The drone's front electronics need a removable weather cover, and a satellite receiver beneath it must see the sky.

Datum: centreline, beams' ends (forward positive), top of deck.
- Deck edge: 260 mm wide, from -106 to 0, with a gasket 0.8 mm thick when squeezed. M3 threads at (±80, -96).
- Floor tray ahead of the deck: 253.8 mm wide, front at 80.9, corner radii 47, sides drafted 1°, with 1 mm foam tape round its rim. Its lower edge is 45.5 mm down as far as 26, then rises evenly by 12.3 mm to the front.
- Tray posts at (±104, 45), tops 16 mm up, for 2.9 mm thread-forming screws from below.
- Electronics: up to 26 mm high, within ±35 and from -83 to 76.
- A separate front panel, 66 mm wide with 14 mm top corners, reaches 20 mm up and is bonded from inside.
- The tank starts at -110.

Full sun, spray and hosing. 500 a year.

The receiver rules out metal, and full sun points to ASA. The double curves and screw bosses make it a moulding.

The wall is about 2.5 mm thick. On the tray's outline that gives a 260 mm wide shell with a 0.6 mm gap, which squeezes the 1 mm tape by two fifths. The sides have 1° of draft, like the tray.

Two scallops run down to the deck screws, so short M3 screws clamp the rim on its gasket. Two round bosses hang from the roof onto the tray's posts and take the thread-forming screws, so no screw pierces the front of the roof. The end wall is slotted from its lower edge for the panel.

The roof falls from the rear to the front and clears the electronics throughout. Under its raised rear lip is a hollow 12 mm deep with four ribs. It opens backward, across the mould's draw, so it needs a slide.

CAD program (FreeCAD, mm):

```python
"""Nose hood. The origin is on the centreline at the beams' ends, 28 mm below the top of the deck; y runs forward and z up."""

import math
import FreeCAD as App
import Part
from FreeCAD import Vector

BEAM_W, BEAM_H = 20, 52
SIDE_X = 130  # outer face of a side beam
END_Y, BAY_Y = 328, 222  # end of the beams, and of the open bay
BACK = BAY_Y - END_Y  # the bay's edge, from the beams' end
CROSS_Y = BACK + BEAM_W / 2
DECK_T = 2
DECK_TOP = BEAM_H / 2 + DECK_T
COVER_SCREW_X = 80
M3_CLEAR = 3.4
PILOT = 2.3
DRAFT, FINE_DRAFT = 1.5, 0.6
COVER_END, COVER_R, COVER_WALL, COVER_DRAFT = 84, 50, 2.5, 1
RIM_Z, RIM_KNEE, RIM_RISE = -17.5, 26, 13
GASKET_T = 1
COVER_FOOT = DECK_TOP + 0.8 * GASKET_T
HOOD = [(BACK - 4, 98.7, 38, 49, 73, 62), (-40, 96, 37, 48, 71.5, 62), (25, 80, 34, 47, 66, 61), (COVER_END + 6, 55, 30, 46, 53, 51)]
RECESS_DEEP, RECESS_X, RECESS_Z, RECESS_RIBS_X = 12, 66, 60, (22, 55)
BLANK_W = 66
BLANK_TOP = 48
BLANK_R = 14
POST_XY, POST_TOP = (104, 45), 44


def sin(degrees):
    return math.sin(math.radians(degrees))


def cos(degrees):
    return math.cos(math.radians(degrees))


def tan(degrees):
    return math.tan(math.radians(degrees))


def level(z):
    """A level sketch plane at that height."""
    return App.Placement(Vector(0, 0, z), App.Rotation())


def across(y):
    """A sketch plane of x and z at that y; it extrudes toward -y."""
    return App.Placement(Vector(0, y, 0), App.Rotation(Vector(1, 0, 0), 90))


def along(x):
    """A sketch plane of y and z at that x; it extrudes toward +x."""
    return App.Placement(Vector(x, 0, 0), App.Rotation(Vector(1, 1, 1), 120))


def rect(x0, x1, y0, y1, r=0):
    return [(x0, y0, r), (x1, y0, r), (x1, y1, r), (x0, y1, r)]


def both_sides(half):
    """An outline from its +x half."""
    return [*half, *((-x, *rest) for x, *rest in reversed(half))]


def anticlockwise(corners):
    corners = [(*c, 0)[:3] for c in corners]
    area = sum(a[0] * b[1] - b[0] * a[1] for a, b in zip(corners, corners[1:] + corners[:1]))
    return corners if area > 0 else corners[::-1]


def inset(corners, by):
    """The outline moved inward, its corner radii kept concentric."""
    corners, moved = anticlockwise(corners), []
    for a, (x, y, r), b in zip(corners[-1:] + corners, corners, corners[1:] + corners[:1]):
        p, q = Vector(x - a[0], y - a[1], 0).normalize(), Vector(b[0] - x, b[1] - y, 0).normalize()
        shift = Vector(-p.y - q.y, p.x + q.x, 0) * (by / (1 + p.dot(q)))
        moved.append((x + shift.x, y + shift.y, r and max(r - math.copysign(1, p.cross(q).z) * by, 0.3)))
    return moved


def outline(corners, plane):
    """A wire through corners (x, y) or (x, y, radius)."""
    corners, spans = anticlockwise(corners), []
    for a, (x, y, r), b in zip(corners[-1:] + corners, corners, corners[1:] + corners[:1]):
        at = Vector(x, y, 0)
        span = [at]
        if r:
            p, q = (Vector(a[0], a[1], 0) - at).normalize(), (Vector(b[0], b[1], 0) - at).normalize()
            half = math.degrees(p.getAngle(q)) / 2
            span = [at + p * (r / tan(half)), at + (p + q).normalize() * (r / sin(half) - r), at + q * (r / tan(half))]
        spans.append([plane.multVec(point) for point in span])
    edges = []
    for span, following in zip(spans, spans[1:] + spans[:1]):
        if len(span) > 1:
            edges.append(Part.Arc(*span).toShape())
        if (following[0] - span[-1]).Length > 1e-6:
            edges.append(Part.makeLine(span[-1], following[0]))
    return Part.Wire(edges)


def pad(plane, corners, height, draft=0):
    """Extrudes an outline; with draft it narrows as it rises."""
    if draft:
        return Part.makeLoft([outline(corners, plane), outline(inset(corners, height * tan(draft)), plane * level(height))], True, True)
    return Part.Face(outline(corners, plane)).extrude(plane.Rotation.multVec(Vector(0, 0, height)))


def peg(at, d, height, draft):
    return Part.makeCone(d / 2, d / 2 - height * tan(draft), height, Vector(*at))


def mirrored(points):
    return [(s * x, y) for x, y in points for s in (1, -1)]


COVER_SCREWS = mirrored([(COVER_SCREW_X, CROSS_Y)])


def cover_plan(by):
    return inset(both_sides([(SIDE_X, BACK, 4), (SIDE_X, COVER_END, COVER_R)]), by)


def rim_line():
    """The covers' lower edge, in y and z, ahead of the beams."""
    return [(RIM_KNEE, RIM_Z), (COVER_END + 20, RIM_Z + RIM_RISE * (COVER_END + 20 - RIM_KNEE) / (COVER_END - RIM_KNEE))]


UNDER_COVER = [(BACK - 60, COVER_FOOT), (0.5, COVER_FOOT), (1.5, RIM_Z), *rim_line(), (COVER_END + 20, -70), (BACK - 60, -70)]
BLANK_FACE = App.Placement(
    Vector(0, COVER_END, RIM_Z),
    App.Rotation(Vector(-1, 0, 0), Vector(0, -sin(COVER_DRAFT), cos(COVER_DRAFT)), Vector(0, cos(COVER_DRAFT), sin(COVER_DRAFT)), "ZXY"),
)  # on the cover's end wall


def blank_outline(grow, foot):
    top = BLANK_TOP - RIM_Z
    return both_sides([(BLANK_W / 2 + grow + (top - foot) * tan(1), foot), (BLANK_W / 2 + grow, top + grow, BLANK_R + grow)])


def hood_section(crown, crown_x, foot_x, foot_z, edge):
    return both_sides([(145, -30), (145, edge - 1.5), (92, edge + 1, 60), (foot_x, foot_z, 6), (crown_x, crown, 20)])


def hood_roof(by):
    return Part.makeLoft([outline(inset(hood_section(*station), by), across(y)) for y, *station in HOOD], True, False, False, 8)


def cover_body(roof, by):
    """The outside of a cover, or with by the room in it."""
    body = pad(level(RIM_Z - 1), cover_plan(by - tan(COVER_DRAFT)), 120, COVER_DRAFT)
    body = body.common(roof(by))
    for x, y in COVER_SCREWS:  # scallops down to the screws
        body = body.cut(pad(level(COVER_FOOT + COVER_WALL - by - bool(by)), rect(x - 4.5 - by, x + 4.5 + by, BACK - 12, y + 4.5 + by, 4.4 + by), 70, -COVER_DRAFT))
    return body


def cover(roof, shut=()):
    """The shell under that roof, with its bosses, lower edge, panel slot and screw holes."""
    room = cover_body(roof, COVER_WALL)
    for solid in shut:
        room = room.cut(solid)
    for x, y in mirrored([POST_XY]):
        room = room.cut(peg((x, y, POST_TOP), 6.2, 30, -1).cut(peg((x, y, POST_TOP), PILOT + 0.1, 11, FINE_DRAFT)))
    shell = cover_body(roof, 0).cut(room)
    shell = shell.cut(pad(along(-140), UNDER_COVER, 280))
    shell = shell.cut(pad(BLANK_FACE * level(-5), blank_outline(0.2, 0), 8))
    for x, y in COVER_SCREWS:
        shell = shell.cut(Part.makeCylinder(M3_CLEAR / 2, COVER_WALL, Vector(x, y, COVER_FOOT)))
    return shell


def hood_recess():
    """The hollow under the hood's lip, less its four ribs."""
    arch, sill = (pad(across(BACK + RECESS_DEEP), corners, RECESS_DEEP + 3, -DRAFT) for corners in (inset(hood_section(*HOOD[0][1:]), COVER_WALL), rect(-RECESS_X, RECESS_X, RECESS_Z, 110)))
    hollow = arch.common(sill)
    for x, _ in mirrored([(x, 0) for x in RECESS_RIBS_X]):
        hollow = hollow.cut(pad(across(BACK + RECESS_DEEP + 1), rect(x - 1.1, x + 1.1, RECESS_Z - 5, 110), RECESS_DEEP - 3, 1))
    return hollow


hood = cover(hood_roof, [pad(level(RECESS_Z - COVER_WALL - 0.3), rect(-RECESS_X - 3, RECESS_X + 3, BACK - 5, BACK + RECESS_DEEP + COVER_WALL - 0.3), 50, -COVER_DRAFT)])
hood = hood.cut(hood_recess())

result = hood
Part.show(result)
```
